- The face of an android that speaks to people at arm's length.
- Datum: midway between the eye centres; x to the side, y back, z up.
- Beneath it is a rigid skull, 134 mm wide at the eyes, its top at z = 108.5.
- Eyes at x = ±31, under lids of 14.5 mm radius that blink.
- Nine levers move it from inside, each with a pad 7 mm across and 3.6 mm thick. Brows (±38, z 25), frown (0, 36), cheeks (±38, −33), mouth corners (±23, −68), upper lip (0, −59), lower lip (0, −88).
- The weakest lever gives 1.2 N.
- The mouth's line is at z = −72. The jaw, whose chin fills the skin's and is bonded to it, opens 10° about an axis at y = 72, z = −26.
- The neck's skin, 37.8 mm inside radius, meets it under the jaw as the head turns.
- 60 a year.

With 1.2 N at the weakest lever, softness decides. The skin is pigmented silicone of Shore 00-30, cast in a mould, and generally 2 mm thick. I expect a lever to need about 0.9 N, to be tried on the first head.

The inside follows the plain skull. Nose, lips, cheeks and chin are sculpted on the outside only, so the skull can stay simple.

Each lever's pad sits in a cup moulded inside the face. The cup reaches past the pad's middle and holds it both ways, so a lever can push as well as pull once the pad is bonded in.

Behind the eye openings the skin is hollowed to 14.9 mm radius, which leaves the lids 0.4 mm. The mouth is an open slit. The nostrils are blind pockets, 6 mm wide and 4 mm high, cut straight back into the underside of the nose as far as y = −24. That makes them about 2 mm deep at the lower edge and about 7 mm at the upper. Spheres of 3 mm radius about (±6.5, −34, −49.5) would hang about 3.6 mm clear of the nose and cut nothing.

Under the jaw a skirt of 36.6 mm radius tucks into the neck's skin, so no gap opens when the head moves. The piece is a hood, open at the back, and stretches over the skull from the front.

The part in FreeCAD (millimetres):

```python
"""Face skin. The point midway between the eye centres lies at (0, -68, 1586) here."""

import math

import FreeCAD as App
import Part
from FreeCAD import Vector

LEFT, RIGHT = 1, -1  # her own sides
FAR = 400  # past any piece
FACE_SKIN = 2
SKIN_PLAY = 0.3
HEAD_ROWS = [(1475, 9, -80, -58, 2), (1479, 21, -87, -28, 1.9), (1487, 35, -90, 12, 1.8), (1500, 49, -89, 42, 1.9), (1515, 58, -90, 54, 2.1),
             (1535, 65, -89, 66, 2.4), (1560, 69, -87, 77, 2.7), (1586, 69, -84, 84, 2.7), (1610, 70, -88, 88, 2.6), (1640, 67, -83, 85, 2.4),
             (1670, 54, -64, 70, 2.2), (1690, 33, -36, 46, 2), (1699, 10, -8, 16, 2)]
FEATURES = {"bridge": (0, 1562, 8.5, 12, 22, 8.5), "nose tip": (0, 1546, 9, 6.5, 11, 15), "nostril": (12, 1542, 4.5, 3.5, 6, 7),
            "muzzle": (0, 1519, 23, 15, 18, 5.5), "philtrum": (0, 1528, 3, 5, 5, -1), "mouth corner": (23, 1514, 5, 5, 5, -2),
            "chin crease": (0, 1499, 13, 4, 3, -1), "chin": (0, 1487, 16, 8, 8, 5), "cheek": (38, 1553, 19, 32, 19, 8),
            "socket": (24, 1588, 14, 9, 10, -1.5), "brow": (30, 1605, 22, 5, 9, 3), "upper lid": (31, 1594, 13, 2.5, 2.5, 1.3), "lower lid": (32, 1578, 12, 2.5, 2.5, 1)}
UPPER_LIP = [(0, 0.4, 8.6, 4.2), (5, 0.8, 10, 4.2), (12, 0.4, 7.4, 3.2), (18, -0.4, 3.8, 1.6), (22.5, -0.8, 1, -0.6)]
LOWER_LIP = [(0, -11, -1.4, 5), (6, -10.8, -1.3, 5), (13, -8.4, -0.9, 3.6), (18, -5, -0.8, 1.8), (22, -2.6, -1.1, -0.6)]
EYE_X = 31
EYE_Y = -68
EYE_Z = 1586
EYE_SLIT = [(-13.5, -2), (-6, 5.5, 9), (6, 6, 12), (14.5, 0.5), (7, -5, 12), (-5, -5, 14)]
MOUTH_Z, MOUTH_SLIT, NOSTRIL = 1514, [(-19, -0.4), (0, 1.8, 60), (19, -0.4), (0, -2.2, 60)], [(3.5, 1539, 1.5), (9.5, 1539, 1.5), (9.5, 1543, 1.5), (3.5, 1543, 1.5)]  # the last is the left nostril, seen from the front
NOSTRIL_Y = -92  # the nostrils' floor, in front of the room for the skull
THROAT_R, THROAT_SKIRT = 36.6, [(-40, 1456), (4, 1479), (4, 1510), (-40, 1510)]  # tucked inside the neck's skin, so that no slit opens as the head moves
HEAD_PLATE_X, HEAD_PLATE_T = 22, 3
HOOD = [(3, 1400), (3, 1520, 10), (48, 1545, 20), (48, 1800), (FAR, 1800), (FAR, 1400)]
LID_R = 14.5
LIP_LEVER_L = 13
LIP_HUB = (7.4, 11)
PAD_R = 3.5
PAD_T = 3.6
PAD_SOCKET = 1.4
LEVERS = {"Skin lever": (38, 13), "Middle lever": (38, 22), "Corner lever": (52, -2)}  # length, and the pad's height above the servo's ears
SKIN_LEVERS = {"left brow": (LEFT, True, 1626, 1611, 7, "Skin lever"), "right brow": (RIGHT, True, 1626, 1611, 7, "Skin lever"),
               "frown": (LEFT, False, 1642, 1622, 6, "Middle lever"), "upper lip": (LEFT, False, 1526, 1527, 5, "Middle lever"),
               "left cheek": (LEFT, True, 1558, 1553, 6, "Skin lever"), "right cheek": (RIGHT, True, 1558, 1553, 6, "Skin lever"),
               "left mouth corner": (LEFT, True, 1543, 1518, 7, "Corner lever"), "right mouth corner": (RIGHT, True, 1543, 1518, 7, "Corner lever")}
JAW_BOW_Z = 1495
LIP_SERVO_Y = -70

UP = Vector(0, 0, 1)
DOWN = Vector(0, 0, -1)
XZ = App.Placement(Vector(), App.Rotation(Vector(1, 0, 0), 90))  # its normal points to the front
YZ = App.Placement(Vector(), App.Rotation(Vector(1, 1, 1), 120))


def corners(points):
    """For each corner of an outline: where it starts, the middle of its arc (None if sharp), and where it ends."""
    for before, here, after in zip(points[-1:] + points[:-1], points, points[1:] + points[:1]):
        tip = Vector(*here[:2])
        if len(here) < 3:
            yield tip, None, tip
            continue
        a, b = Vector(*before[:2]) - tip, Vector(*after[:2]) - tip
        half = a.getAngle(b) / 2
        leg = min(here[2] / math.tan(half), 0.48 * a.Length, 0.48 * b.Length)
        a.normalize()
        b.normalize()
        middle = (a + b).normalize() * (leg * (1 - math.sin(half)) / math.cos(half))
        yield tip + a * leg, tip + middle, tip + b * leg


def outline(points):
    turns, edges = list(corners(points)), []
    for (start, middle, end), following in zip(turns, turns[1:] + turns[:1]):
        if middle is not None:
            edges.append(Part.Arc(start, middle, end).toShape())
        edges.append(Part.LineSegment(end, following[0]).toShape())
    return Part.Wire(edges)


def slab(plane, points, start=-FAR, end=FAR):
    """An outline on a plane, extruded along its normal."""
    face = Part.Face(outline(points))
    face.translate(Vector(0, 0, start))
    return face.extrude(Vector(0, 0, end - start)).transformed(plane.toMatrix())


def flipped(points):
    return [(-p[0], *p[1:]) for p in reversed(points)]


def mitres(ring):
    """At each point of a closed ring, the inward step that moves both of its edges in by one."""
    pairs = list(zip(ring, ring[1:] + ring[:1]))
    sense = math.copysign(1, sum(a.x * b.y - a.y * b.x for a, b in pairs))
    normals = [Vector(a.y - b.y, b.x - a.x, 0).normalize() * sense for a, b in pairs]
    return [(a + b) * (1 / (1 + a.dot(b))) for a, b in zip(normals[-1:] + normals[:-1], normals)]


def row_at(rows, z):
    """The row at z, on curves that pass through the given rows and never overshoot them."""
    def rate(i, c):
        i = min(max(i, 0), len(rows) - 2)
        return (rows[i + 1][c] - rows[i][c]) / (rows[i + 1][0] - rows[i][0])

    def slope(i, c):
        p, q = rate(i - 1, c), rate(i, c)
        return 2 * p * q / (p + q) if p * q > 0 else 0

    k = min(max(sum(r[0] <= z for r in rows) - 1, 0), len(rows) - 2)
    h = rows[k + 1][0] - rows[k][0]
    t = (z - rows[k][0]) / h
    return [z, *((1 + 2 * t) * (1 - t) ** 2 * rows[k][c] + t * (1 - t) ** 2 * h * slope(k, c) + t * t * (3 - 2 * t) * rows[k + 1][c]
                 + t * t * (t - 1) * h * slope(k + 1, c) for c in range(1, len(rows[0])))]


def levels(rows, count, span=None):
    """Heights at even steps along a body's outline, so that they crowd where it closes."""
    low, high = span or (rows[0][0], rows[-1][0])
    fine = [row_at(rows, low + (high - low) * k / 300) for k in range(301)]
    run = [0]
    for a, b in zip(fine, fine[1:]):
        run.append(run[-1] + math.hypot(b[0] - a[0], 0.7 * max(abs(v - u) for u, v in zip(a[1:5], b[1:5]))))
    table = [(s, r[0]) for s, r in zip(run, fine)]
    return [row_at(table, run[-1] * k / (count - 1))[1] for k in range(count)]


def on_oval(angle, fullness):
    c, s = math.cos(angle), math.sin(angle)
    r = (abs(c) ** fullness + abs(s) ** fullness) ** (-1 / fullness)
    return r * c, r * s


def inset(rings, wall, most=2.6):
    """Level rings moved in by a wall's thickness, and further where the surface slopes."""
    moved = []
    for k, ring in enumerate(rings):
        rises = [b - a for a, b in zip(rings[max(k - 1, 0)], rings[min(k + 1, len(rings) - 1)])]
        moved.append([p + step * (wall * min(math.hypot(1, rise.dot(step) / step.Length / rise.z), most))
                      for p, step, rise in zip(ring, mitres(ring), rises)])
    return moved


def smooth(rings):
    wires = []
    for ring in rings:
        curve = Part.BSplineCurve()
        curve.interpolate(Points=ring, PeriodicFlag=True, Tolerance=1e-6, Parameters=[float(k) for k in range(len(ring) + 1)])
        wires.append(Part.Wire([curve.toShape()]))
    return Part.makeLoft(wires, True, False, False, 8)


def face_y(x, z):
    """Where the plain head's front lies, before its features are added."""
    _, half, front, back, fullness = row_at(HEAD_ROWS, z)
    return (front + back) / 2 - (back - front) / 2 * max(1 - abs(x / half) ** fullness, 0) ** (1 / fullness)


def featured(p, share):
    """A point of the face, moved forward by nose, lips, cheeks and the swell of the eyes."""
    rise = sum(height * math.exp(-((p.x - at) / wide) ** 2 - ((p.z - z) / (below if p.z < z else above)) ** 2)
               for x, z, wide, below, above, height in FEATURES.values() for at in {x, -x})
    y = p.y - rise * share
    over_eye = EYE_Y - LID_R - 2 + ((abs(p.x) - EYE_X) ** 2 + (p.z - EYE_Z) ** 2) / (2 * LID_R + 2)
    return Vector(p.x, y - math.log1p(math.exp(y - over_eye)) * share, p.z)


def head(wall=0):
    """The head with its face; with a wall, the plain room inside it."""
    count, rings = (24, []) if wall else (76, [])
    low, high = HEAD_ROWS[0][0], HEAD_ROWS[-1][0]
    heights = levels(HEAD_ROWS, 22, (low + wall + 1, high - wall - 2.5)) if wall else levels(HEAD_ROWS, 110)
    for z in heights:
        _, half, front, back, fullness = row_at(HEAD_ROWS, z)
        turns = [math.tau * k / count - math.pi for k in range(count)]
        angles = [t - (0 if wall else 0.62) * math.sin(t) - math.pi / 2 for t in turns]  # points crowd on the face
        spots = [on_oval(a, fullness if math.sin(a) < 0 else 2.2) for a in angles]
        ring = [Vector(u * half, (front + back + v * (back - front)) / 2, z) for u, v in spots]
        rings.append(ring if wall else [featured(p, min(max(-2 * v, 0), 1)) for p, (_, v) in zip(ring, spots)])
    return smooth(inset(rings, wall) if wall else rings)


def eye_balls(r):
    return [Part.makeSphere(r).rotated(Vector(), UP, 90).translated(Vector(s * EYE_X, EYE_Y, EYE_Z)) for s in (LEFT, RIGHT)]


def pad_sockets():
    """Cups on the inside of the face, which reach a little past the middle of each lever's pad, and the pad's room in each."""
    levers = face_servos()
    pads = [levers[name] * App.Placement(Vector(LEVERS[lever][0], 0, LEVERS[lever][1]), App.Rotation())
            for name, (*_, lever) in SKIN_LEVERS.items()]
    pads.append(LIP_LEVER * App.Placement(Vector(LIP_LEVER_L, 0, sum(LIP_HUB) / 2), App.Rotation()))
    r, half = PAD_R + PAD_SOCKET, PAD_T / 2 + PAD_SOCKET
    cup = Part.makeBox(16, 2 * r, 2 * half, Vector(-2, -r, -half))
    room = Part.makeCylinder(PAD_R + SKIN_PLAY / 2, PAD_T + SKIN_PLAY, Vector(0, 0, -(PAD_T + SKIN_PLAY) / 2))
    room = room.rotated(Vector(), UP, 180)  # the seam lies on the cup's open side
    return [cup.transformed(pad.toMatrix()) for pad in pads], [room.transformed(pad.toMatrix()) for pad in pads]


def lip(half):
    rows, rings = flipped(half[1:]) + half, []
    for k in range(19):
        x, low, high, proud = row_at(rows, half[-1][0] * (k / 9 - 1))
        spots = [((low + high) / 2 + (high - low) / 2 * math.sin(t), math.cos(t)) for t in (math.tau * n / 10 for n in range(10))]
        rings.append([featured(Vector(x, face_y(x, MOUTH_Z + z), MOUTH_Z + z), 1) + Vector(0, 1.2 + deep * (proud + 1.2 if deep < 0 else 1), 0)
                      for z, deep in spots])
    return smooth(rings)


def throat(r, low, high):
    return Part.makeCylinder(r, high - low, Vector(0, 0, low)).rotated(Vector(), UP, 90)


def face_skin():
    """The outer form, and what is hollowed and trimmed from it."""
    slit = [(EYE_X + x, EYE_Z + z, *r) for x, z, *r in EYE_SLIT]
    mouth = [(x, MOUTH_Z + z, *r) for x, z, *r in MOUTH_SLIT]
    openings = [slab(XZ, opening, 60) for opening in (slit, flipped(slit), mouth)]
    openings += [slab(XZ, nostril, -NOSTRIL_Y) for nostril in (NOSTRIL, flipped(NOSTRIL))]
    skirt = throat(THROAT_R, 1450, 1499).common(slab(YZ, THROAT_SKIRT))
    cups, rooms = pad_sockets()
    face = head().fuse([skirt, lip(UPPER_LIP), lip(LOWER_LIP)])
    return face, [slab(YZ, HOOD), head(FACE_SKIN).cut(cups), *rooms, throat(THROAT_R - 1.5, 1440, 1512), *eye_balls(LID_R + 0.4), *openings]


PLATE_OUT = HEAD_PLATE_X + HEAD_PLATE_T
LIP_SERVO = App.Placement(Vector(-sum(LIP_HUB) / 2, LIP_SERVO_Y, JAW_BOW_Z - 4), App.Rotation(DOWN, Vector(), Vector(1, 0, 0), "ZXY"))
LIP_LEVER = LIP_SERVO * App.Placement(Vector(), App.Rotation(UP, -120))


def face_servos():
    """For each micro servo of the skin: the place of its lever."""
    found = {}
    for name, (side, outward, z, pad_z, _, lever) in SKIN_LEVERS.items():
        (x, sense), (length, pad) = (PLATE_OUT, 1) if outward else (HEAD_PLATE_X, -1), LEVERS[lever]
        pad_x, run = x + sense * pad, math.sqrt(length ** 2 - (pad_z - z) ** 2)
        slope = face_y(pad_x + 1, pad_z) - face_y(pad_x, pad_z)
        y = face_y(pad_x + 2, pad_z) + FACE_SKIN * math.hypot(1, slope) + PAD_R + run
        arm, out = Vector(0, -run, pad_z - z), Vector(side * sense, 0, 0)
        found[name] = App.Placement(Vector(side * x, round(y, 1), z), App.Rotation(arm, Vector(), out, "ZXY"))
    return found


skin, voids = face_skin()
for void in voids:
    skin = skin.cut(void)

result = skin.removeSplitter()
Part.show(result)
```
